A child fixes a small solar panel to a toy car's flat ABS plate with this piece, without tools or liquid glue. Measure from the middle of the plate's top face, y rearward. The panel covers 29 x 35.6 mm, centred at y = 8.2. Under it the plate has an opening for wires that ends at y = 0.5, two axle windows that begin at x = ±12.6 between y = 18.6 and 21.4, and holes from y = 23.5. All must stay free. Shallow recesses, 0.2 mm deep, surround the windows, and two slots, 8.4 x 1.4 mm, run along x at y = 3.9 and 13.1; these may be covered. A hand may press on the panel's middle with 50 N, and the car stands in sun at up to 60 °C. One goes in each of 100,000 kits a year.

Double-sided foam tape needs only peeling and pressing, and the foam takes up small unevenness such as the edge of a recess, which a pad set to one side may cover. It comes on a roll, so a steel-rule die cuts each pad in one stroke.

The free area sets the outline. A pad 25 mm wide stays only 0.1 mm inside the windows on each side, if it is placed straight. That is too little for a child's hand: set 1 mm to one side, it covers 0.9 mm of a window. The pad is therefore 22 mm wide, which leaves 1.6 mm on each side, and still 0.6 mm when it is set 1 mm to one side. At 20 mm long, centred at y = 11.5, it runs from 1.5 to 21.5 mm and clears both the wire opening and the holes.

The panel's middle lies over the pad, so the hand presses through the foam: 50 N on about 440 mm² is 0.11 MPa. The pad is 1 mm thick, and its corners have a 1 mm radius, which makes them less likely to lift.

CAD program (OpenSCAD, mm):

```openscad
// Tape pad. Origin in the middle of its underside, which lies on the plate's top face at x = 0, y = 11.5.

$fn = 96;

TAPE_W = 22;  // leaves 1.6 to the axle window on each side, as a child places the pad by hand
TAPE_L = 20;
TAPE_T = 1;
TAPE_R = 1;

linear_extrude(TAPE_T)
    offset(r = TAPE_R)
        square([TAPE_W - 2 * TAPE_R, TAPE_L - 2 * TAPE_R], center = true);
```
